Near side wall of a harvester's cutting head; it carries both motors. Places are x/z, rearward and up from the floor under the sprockets.

- Neck plate: five M6, evenly from −165/230 to −86/510.
- Trough: M6 at −460/90, −285/90, −545/350.
- Cutter frame: M6 at −732/90, −592/90.
- Gearbox bracket: M6 at −718/247, −663/247.
- Cutter motor −526/131: pilot 22, four M4 on 40, sliding 4 along a line rising 15.5° forward.
- Skid carrier, from below: upright M6 at z 70, x −748 and −612, 23 outside the inner face.
- Elevator, v/u from −348/311, u leaning 15° rearward: M8 at ±88/147, ±88/229, ±84/−43, ±104/62, 0/199; M8 at 0/270, sliding ±12.
- Elevator motor 0/−173.5: shaft 16, four M6 on 84, sliding 8; 4.5 kg, 40 N m. Its pilot 50 sits in an adapter ring, 122 across and 16 thick, on the plate's outer face.

Mud. 50 yearly.

One plate that locates both chain drives saves brackets and keeps their centres true, so I put every hole into a single laser cut. 4 mm of 5052 is light on a head that must be lifted, can be bent, though the tight 4 mm radius needs a trial in H32, and is anodised against mud and juice.

The lower edge is bent outward as a flange 38 mm wide and 565 mm long. It stiffens the edge nearest the stones and gives the skid carrier its two bolts, with no welded bracket.

Both motors are held in slots along their chain lines, 8 mm of travel for the elevator's and 4 mm for the cutter's, so each chain is tensioned by sliding its motor. The elevator motor's shaft passes a 30 mm hole, with 3 mm left at either end of its travel. The M8 hole at 0/270 is a slot too, for the bar that moves.

The upper front corner has an 80 mm radius and the top one 50 mm. A 138 mm round opening lies at −341/360.

The part in build123d (millimetres):

```python
"""Near head plate."""

from functools import cache
from math import acos, copysign, cos, radians, sin, tan
from build123d import *

SIDES = (-1, 1)  # near, far
CLEAR = {3: 3.4, 4: 4.5, 5: 5.5, 6: 6.6, 8: 9, 10: 11, 12: 13, 14: 15}  # ISO 273
TAKE_UP = 12
HEAD_Y, HEAD_Z, HEAD_T, HEAD_FLANGE = 130, 70, 4, 38  # inner face, lower edge, thickness, the lower edge's flange
HEAD_NOSE, HEAD_BROW, HEAD_SEAM = (-760, 250), (-362, 655), ((-195, HEAD_Z), (-48, 592))
NOSE_R = 80
BROW_R = 50
NECK_LAP = 30
LAP_Z = range(230, 511, 70)
OPENING, OPENING_D = (-341, 360), 138
TOP_WHEEL, LEAN = (-197, 875), 15
CHAIN_P = 12.7
CHAIN_SPAN = 46
CHAIN_C = CHAIN_SPAN * CHAIN_P
LOW_WHEEL = (TOP_WHEEL[0] - CHAIN_C * sin(radians(LEAN)), TOP_WHEEL[1] - CHAIN_C * cos(radians(LEAN)))
MAST_BOLTS = [(v, u) for u in (147, 229) for v in (-88, 88)]
JACK_U = 199
TAKE_UP_U = 270
BRIDGE_BOLTS = [(s * v, u) for v, u in ((84, -43), (104, 62)) for s in SIDES]
DRIVE_C = 173.5
MOTOR_AT, MOTOR_TRAVEL = (0, -DRIVE_C), 8  # the motor slides in slots to tension the chain
MOTOR_PILOT = 50
MOTOR_PCD = 84
CUTTER_MOTOR = (-526, 131)
CUTTER_PCD = 40
CUTTER_PILOT = 22
CUTTER_TRAVEL = 4
CUTTER_C = 189.5
CUTTER_SLOPE = 15.5
BLADE_X, REEL_Z = CUTTER_MOTOR[0] - CUTTER_C * cos(radians(CUTTER_SLOPE)), CUTTER_MOTOR[1] + CUTTER_C * sin(radians(CUTTER_SLOPE))
BEVEL = 65
BRACKET_X = (-21, 58)
BRACKET_LIFT = 12
BRACKET_BOLT_Z = 21
BRACKET_Z, BRACKET_BOLTS = REEL_Z + BEVEL / 2 + BRACKET_LIFT, [BLADE_X + x - s * 12 for x, s in zip(BRACKET_X, SIDES)]
SHARE_BOLTS = (-732, -592)
NOSE_X = -680
NOSE_BOLTS = 136
FLANGE_HOLE_Y = 153
BED_BOLT_Z = 90
BED_BOLTS = [(-460, BED_BOLT_Z), (-285, BED_BOLT_Z), (-545, 350)]


def polar(r, angle):
    return r * cos(radians(angle)), r * sin(radians(angle))


def circle_of(d, count, first=0):
    return [polar(d / 2, first + k * 360 / count) for k in range(count)]


def side_view(v, u):
    """A place of the elevator as x and z."""
    c, s = polar(1, LEAN)
    return LOW_WHEEL[0] + v * c + u * s, LOW_WHEEL[1] - v * s + u * c


def seam_x(z):
    (x0, z0), (x1, z1) = HEAD_SEAM
    return x0 + (x1 - x0) * (z - z0) / (z1 - z0)


def outline(corners, bevel=False):
    """A face from corners (x, y) or (x, y, radius); with bevel, the third number is a chamfer."""
    runs = []
    for before, here, after in zip(corners[-1:] + corners[:-1], corners, corners[1:] + corners[:1]):
        p, r = Vector(*here[:2]), here[2] if len(here) > 2 else 0
        a, b = (Vector(*before[:2]) - p).normalized(), (Vector(*after[:2]) - p).normalized()
        if not r:
            runs.append([p])
        elif bevel:
            runs.append([p + a * r, p + b * r])
        else:
            half = acos(a.dot(b)) / 2
            runs.append([p + a * (r / tan(half)), p + (a + b).normalized() * (r / sin(half) - r), p + b * (r / tan(half))])
    edges = []
    for run, following in zip(runs, runs[1:] + runs[:1]):
        if len(run) > 1:
            edges.append(Edge.make_three_point_arc(*run) if len(run) == 3 else Edge.make_line(*run))
        if (following[0] - run[-1]).length > 1e-6:
            edges.append(Edge.make_line(run[-1], following[0]))
    face = Face(Wire(edges))
    return face if face.normal_at().Z > 0 else -face


def beside(line, left):
    """The open line of corners, shifted to its left."""
    points = [Vector(*c[:2]) for c in line]
    ways = [(b - a).normalized() for a, b in zip(points, points[1:])]
    shifted = []
    for corner, p, a, b in zip(line, points, ways[:1] + ways, ways + ways[-1:]):
        q = p + Vector(-a.Y - b.Y, a.X + b.X) * (left / (1 + a.dot(b)))
        shifted.append((q.X, q.Y, corner[2] - left * copysign(1, a.cross(b).Z) if len(corner) > 2 else 0))
    return shifted


def band(line, left0, left1):
    return outline(beside(line, left0) + beside(line, left1)[::-1])


def bend_r(t):
    return t if t < 3 else 4


def folded(line, t):
    """Section of a bent sheet: the metal lies left of the line. A corner's third number is its inside radius, if not the usual one."""
    corners = [line[0]]
    for a, b, c in zip(line, line[1:], line[2:]):
        turns_left = (b[0] - a[0]) * (c[1] - b[1]) > (b[1] - a[1]) * (c[0] - b[0])
        corners.append((*b[:2], (b[2] if len(b) > 2 else bend_r(t)) + t * turns_left))
    return band(corners + [line[-1]], 0, t)


def pierce(d, spots):
    """Round holes in the sketch at hand."""
    with Locations(*spots):
        Circle(d / 2, mode=Mode.SUBTRACT)


def slots(width, travel, spots, angle=0):
    with Locations(*spots):
        SlotCenterToCenter(travel, width, rotation=angle, mode=Mode.SUBTRACT)


def holes(d, spots, on=Plane.XY, depth=None):
    """Holes in the part at hand, square to a plane."""
    with Locations(*[on.location * Pos(*spot) for spot in spots]):
        Hole(d / 2, depth)


LAP_BOLTS = [(seam_x(z) - NECK_LAP / 2, z) for z in LAP_Z]
MOTOR_BOLTS, CUTTER_BOLTS = circle_of(MOTOR_PCD, 4), circle_of(CUTTER_PCD, 4, 45 - CUTTER_SLOPE)
HEAD_EDGE = [(HEAD_NOSE[0], HEAD_Z + 14), (*HEAD_NOSE, NOSE_R), (*HEAD_BROW, BROW_R), HEAD_SEAM[1]]


def head_plate(side):
    """Sketched on its inner face: X runs to the rear, Y up (the brief's z), Z to the near side. The flange along the lower edge points outward."""
    root, out = HEAD_Z + 2 * HEAD_T, -side
    x0, x1 = HEAD_NOSE[0], HEAD_SEAM[0][0]
    flange = [(root, 0), (HEAD_Z, 0), (HEAD_Z, out * HEAD_FLANGE)]
    with BuildPart() as p:
        with BuildSketch():
            add(outline([(x0, root), *HEAD_EDGE[1:], (x1, root + 12), (x1, root)]))
            pierce(OPENING_D, [OPENING])
            pierce(CLEAR[8], [side_view(*b) for b in MAST_BOLTS])
            pierce(CLEAR[6], LAP_BOLTS + BED_BOLTS + [(x, BED_BOLT_Z) for x in SHARE_BOLTS])
            if side < 0:
                pierce(CLEAR[8], [side_view(*b) for b in BRIDGE_BOLTS + [(0, JACK_U)]])
                slots(CLEAR[8], 2 * TAKE_UP, [side_view(0, TAKE_UP_U)], 90 - LEAN)
                pierce(MOTOR_PILOT - 20, [side_view(*MOTOR_AT)])
                slots(CLEAR[6], MOTOR_TRAVEL, [side_view(v, u - DRIVE_C) for v, u in MOTOR_BOLTS], 90 - LEAN)
                pierce(CLEAR[6], [(x, BRACKET_Z + BRACKET_BOLT_Z) for x in BRACKET_BOLTS])
                slots(CUTTER_PILOT + 0.3, CUTTER_TRAVEL, [CUTTER_MOTOR], -CUTTER_SLOPE)
                slots(CLEAR[4], CUTTER_TRAVEL, [(CUTTER_MOTOR[0] + x, CUTTER_MOTOR[1] + z) for x, z in CUTTER_BOLTS], -CUTTER_SLOPE)
        extrude(amount=out * HEAD_T)
        extrude(Plane.YZ.offset(x0) * folded(flange[::side], HEAD_T), x1 - x0)
        under = Plane.XZ.offset(-HEAD_Z)
        holes(CLEAR[6], [(NOSE_X + s * NOSE_BOLTS / 2, out * (FLANGE_HOLE_Y - HEAD_Y)) for s in SIDES], under, HEAD_T + 1)
    return p.part


@cache
def make_near_head_plate():
    return head_plate(-1)


result = make_near_head_plate()
```
